A vacuum lock's round door is pressed shut by a spindle in the middle of a crossbar. One end of the bar pivots; the other swings sideways and hooks onto a fixed pin. Design that pin, 120 a year.

Heights count from the stainless plate that it stands on, which has a hole of 14.2. With the door shut, the bar lies between 80 and 120. It is 30 wide, and its hook is a slot 13 wide, open to one side. The bar may lift 0.3 before it is held. When it swings in, it can stand a little high or low.

The door's rim passes 14 from the pin's axis, below the bar. A hard pull on the handle puts 7.7 kN on the spindle, which is 228 from this pin and 245 from the pivot. The pin also stops the bar's swing. Dry nitrogen on one door, room air on the other. On the nitrogen side the plate is the wall to the room, and its hole goes right through, so the pin must close it gas-tight.

The pin's share of the thrust is 7.7 x 245 / 473 = 4.0 kN, pulling it away from the plate. It is turned from 304 bar, which welds to the plate and needs no coating.

A neck of 12 fits the 13 slot and carries 4.0 kN / 113 mm² = 35 MPa. Its side stops the bar. The head's underside is at 120.3, which gives the 0.3 of lift, and its flat of 22 bears on the bar on both sides of the slot.

Beyond that flat, the underside rises as a cone by 2.5, to a head 30 across. This leads in a bar that stands high. The neck starts at 77.5, 2.5 below the bar, for one that hangs low.

Below that the body is 22 thick, 3 clear of the door's rim. A spigot 14 x 5 centres the pin in the plate for welding. The weld runs all round the foot of the body without a gap, and so closes the hole.

The part in build123d (millimetres):

```python
"""Catch pin. Its head stands as far out as the pivot's washer, so that the crossbar lifts evenly against both. z = 0 is the door's seat, 40 above the plate that the pin stands on."""

from build123d import *

BOX_L = 1800
PANEL_X = BOX_L / 2  # inner face of an end panel
LOCK_X = 860
CATCH_HEAD, CATCH_LEAD = 30, 2.5  # the cone under the head leads the hook in
CROSSBAR_H = 40
CROSSBAR_Z = 40
PIN_ROOT = PANEL_X - LOCK_X  # the pins stand this far behind the seat
PIN_SPIGOT = 14
PIN_SPIGOT_L = 5


def turned(profile, place=Location(), mode=Mode.ADD):
    """Revolves (radius, z) points about the z axis of place."""
    frame = Plane(place)
    with BuildSketch(Plane(frame.origin, frame.x_dir, -frame.y_dir)) as section:
        Polygon(*profile, align=None)
    revolve(section.sketch, Axis(frame.origin, frame.z_dir), mode=mode)


PIVOT_TOP = CROSSBAR_Z + CROSSBAR_H + 0.3
PIN_FOOT = [(0, -PIN_ROOT - PIN_SPIGOT_L), (PIN_SPIGOT / 2 - 0.5, -PIN_ROOT - PIN_SPIGOT_L), (PIN_SPIGOT / 2, 0.5 - PIN_ROOT - PIN_SPIGOT_L), (PIN_SPIGOT / 2, -PIN_ROOT)]

head, neck, top = CATCH_HEAD / 2, CROSSBAR_Z - CATCH_LEAD, PIVOT_TOP + 9
with BuildPart() as pin:
    turned([*PIN_FOOT, (11, -PIN_ROOT), (11, neck), (6, neck), (6, PIVOT_TOP), (11, PIVOT_TOP), (head, PIVOT_TOP + CATCH_LEAD), (head, top - 1), (head - 1, top), (0, top)])

result = pin.part
```
